Design the spring that cushions heel landing in a prosthetic foot. The datum is midway between two M6 bolts, 33 mm apart across the foot, on the underside of the main spring above. That underside rises rearward at 9° for 17 mm, then at about 14.6° until 64 mm behind the datum, with a 150 mm radius between the two slopes. The bolts' nuts enter from below: 16 mm heads with a 0.4 mm rim and a 120° cone, 9.3 mm sleeves, 4.9 mm long overall, and no steel may touch the shell.

The forefoot sole lies 7 mm below the datum. The heel sole lies 2 mm above it, 143 mm to the rear. Inside, the shell is 72 mm wide and ends 170 mm behind the datum. The heel carries 1,530 N for two million cycles and 3,750 N once, in damp shoes, and each side must be able to rise alone. Yearly need: 1,200.

The spring lies flat on the one above for about 50 mm behind the bolts, then arches down to the heel. That leaves a 93 mm lever to the pad. I make it in carbon and epoxy, cured in matched dies so that the seat and the thickness are both controlled.

Thickness follows the moment: 5.3 mm at the bolts, 6.3 over the crest, 3.9 at the pad and 2.9 at the tip. Where it leaves the upper spring, the net section is 56 × 6.3² / 6 = 370 mm³. At 3,750 N that carries 940 MPa of an expected 1,100, to be proved by test.

A 2.5 mm slit separates the two heel blades and ends in a 6 mm round hole, 18 mm behind the bolts, so the front stays whole. The front end reaches 11.5 mm ahead of the bolts and bears on the sole, with its lower edge rounded to 1.5 mm. Countersinks from below take the nuts 0.2 mm under the surface.

CAD program (CadQuery, mm):

```python
"""Heel spring. The brief's datum is at x = -83, y = 0, z = 8; the heel points to +x, and +z is up."""

from math import asin, atan2, copysign, cos, hypot, radians, sin, tan
import cadquery as cq

GLASS_T, WEAVE_T, PLY_T = 0.05, 0.2, 0.2  # cured: 50 g/m2 E-glass, 200 g/m2 3K plain weave, 200 g/m2 T700 tape
HEEL_PLIES = {"seat": 24, "crest": 29, "pad": 17, "tip": 12}
EDGE_BREAK = 0.6  # all round the upper faces
BLANK_MARGIN = 3  # the springs are cured this much larger, then trimmed


def laminate(plies):
    """The cured thickness over so many unidirectional plies."""
    return 2 * (GLASS_T + WEAVE_T) + plies * PLY_T


def other_face(corners, plies, side):
    """The face that lies so many plies above (side 1) or below (-1) each corner of a face; its rounds blend one thickness into the next."""
    ways = [atan2(b[1] - a[1], b[0] - a[0]) for a, b in zip(corners, corners[1:])]
    face = []
    for (x, z, *radius), count, before, after in zip(corners, plies, [ways[0], *ways], [*ways, ways[-1]]):
        thick, way, half = side * laminate(count), (before + after) / 2, (after - before) / 2
        face.append((x - thick * sin(way) / cos(half), z + thick * cos(way) / cos(half), *[r - copysign(1, half) * thick for r in radius]))
    return face


def round_centre(before, corner, after):
    """The centre of the round at a corner."""
    start, end = (atan2(b[1] - a[1], b[0] - a[0]) for a, b in ((before, corner), (corner, after)))
    way, half = (start + end) / 2, (end - start) / 2
    out = copysign(corner[2], half) / cos(half)
    return corner[0] - out * sin(way), corner[1] + out * cos(way)


def arched(face, centre, at):
    """The face with one round set about a given centre below it, so that the laminate keeps its whole thickness through that round."""
    (x, z), before, radius, after = centre, face[at - 1], face[at][2], face[at + 1]
    start = atan2(z - before[1], x - before[0]) + asin(radius / hypot(x - before[0], z - before[1]))
    end = atan2(after[1] - z, after[0] - x) - asin(radius / hypot(after[0] - x, after[1] - z))
    way, out = (start + end) / 2, radius / cos((end - start) / 2)
    return [*face[:at], (x - out * sin(way), z + out * cos(way), radius), *face[at + 1:]]


HEEL_T = laminate(HEEL_PLIES["seat"])
BOLT_PITCH = 33
SLEEVE_HOLE = 9.5
NUT_D, NUT_CONE, NUT_RIM = 16, 120, 0.4  # a shallow cone, which does not wedge the plies apart
NUT_SUNK = 0.2
CONE_SLOPE = tan(radians(90 - NUT_CONE / 2))
SINK_R = NUT_D / 2 + (NUT_SUNK + NUT_RIM) / CONE_SLOPE
SEAT_X, SEAT_Z, SEAT_SLOPE = -83, 8, 9
HEEL_LEAD, LEAD_ROUND = 11.5, 1.5  # the heel spring ends this far ahead of the bolts, with its lower edge rounded
SEAT = cq.Plane(
    origin=(SEAT_X, 0, SEAT_Z),
    xDir=(cos(radians(SEAT_SLOPE)), 0, sin(radians(SEAT_SLOPE))),
    normal=(-sin(radians(SEAT_SLOPE)), 0, cos(radians(SEAT_SLOPE))),
)
UNDER_HEEL = cq.Plane(SEAT.toWorldCoords((0, 0, -HEEL_T)), SEAT.xDir, SEAT.zDir * -1)


def on_seat(along, above):
    """x and z of a point that is measured from the bolts, along the seat and square to it."""
    point = SEAT.toWorldCoords((along, 0, above))
    return point.x, point.z


FOOT_HALF = 32
SLIT = 2.5
SEAT_END, INSTEP = (*on_seat(17, 0), 150), (-13, 24.5, 95)  # corners of the main spring's underside; the heel spring follows it past the first and leaves it about 20 mm before the second
HEEL_X, HEEL_Z = 75, 15
CREST_X = 5
CREST_Z = SEAT_END[1] + (INSTEP[1] - SEAT_END[1]) * (CREST_X - SEAT_END[0]) / (INSTEP[0] - SEAT_END[0])
HEEL_UPPER = [on_seat(-HEEL_LEAD, 0), SEAT_END, (CREST_X, CREST_Z, 140), (58, 13, 45), (HEEL_X, HEEL_Z)]
HEEL_LOWER = arched(other_face(HEEL_UPPER, [HEEL_PLIES[at] for at in ("seat", "seat", "crest", "pad", "tip")], -1), round_centre(*HEEL_UPPER[1:4]), 2)
HEEL_PLAN = [(-HEEL_LEAD, FOOT_HALF), (8, FOOT_HALF, 300), (105, 26, 400), (135, 26, 40), (152.5, 15, 22), (156, SLIT / 2, 3)]  # one blade, on the seat's plane
HEEL_RELIEF_D, HEEL_RELIEF_AT = 6, 18  # round end of the heel's slit, behind the bolts


def rounded(plane, corners):
    """A closed outline of lines and arcs through a list of corners, of which the first is sharp."""
    path = cq.Workplane(plane).moveTo(*corners[0])
    for before, (x, y, *radius), after in zip(corners, corners[1:], [*corners[2:], corners[0]]):
        if not radius:
            path = path.lineTo(x, y)
            continue
        corner = cq.Vector(x, y)
        back = (cq.Vector(*before[:2]) - corner).normalized()
        ahead = (cq.Vector(*after[:2]) - corner).normalized()
        reach = radius[0] / tan(back.getAngle(ahead) / 2)
        start, end = corner + back * reach, corner + ahead * reach
        path = path.lineTo(start.x, start.y).tangentArcPoint((end.x, end.y), relative=False)
    return path.close()


def side_view(upper, lower):
    """A spring's section between its two moulded faces."""
    return rounded("XZ", [*upper, *reversed(lower)])


def both_sides(corners, plane):
    """An outline that is symmetric about the foot's centre line, from the corners of its +y half."""
    return rounded(plane, [*corners, *[(c[0], -c[1], *c[2:]) for c in reversed(corners)]])


def upper_rim(part):
    """The edges that bound a spring's upper face."""
    faces = part.faces().filter(lambda face: face.normalAt().z > 0.5).vals()
    edges = [edge for face in faces for edge in face.Edges()]
    return [edge for edge in edges if sum(edge.isSame(other) for other in edges) == 1]


heel = side_view(HEEL_UPPER, HEEL_LOWER).extrude(FOOT_HALF + BLANK_MARGIN, both=True)
heel = heel.intersect(both_sides([*HEEL_PLAN, (HEEL_RELIEF_AT, SLIT / 2)], SEAT).extrude(HEEL_X, both=True))
heel = heel.newObject(upper_rim(heel)).chamfer(EDGE_BREAK)
heel = heel.edges("<Z").fillet(LEAD_ROUND)  # the front's lower edge
heel = (
    heel.copyWorkplane(cq.Workplane(UNDER_HEEL))
    .pushPoints([(HEEL_RELIEF_AT, 0)])
    .hole(HEEL_RELIEF_D, 2 * HEEL_T)
    .pushPoints([(0, -BOLT_PITCH / 2), (0, BOLT_PITCH / 2)])
    .cskHole(SLEEVE_HOLE, 2 * SINK_R, NUT_CONE, 2 * HEEL_T)
)

result = heel
```
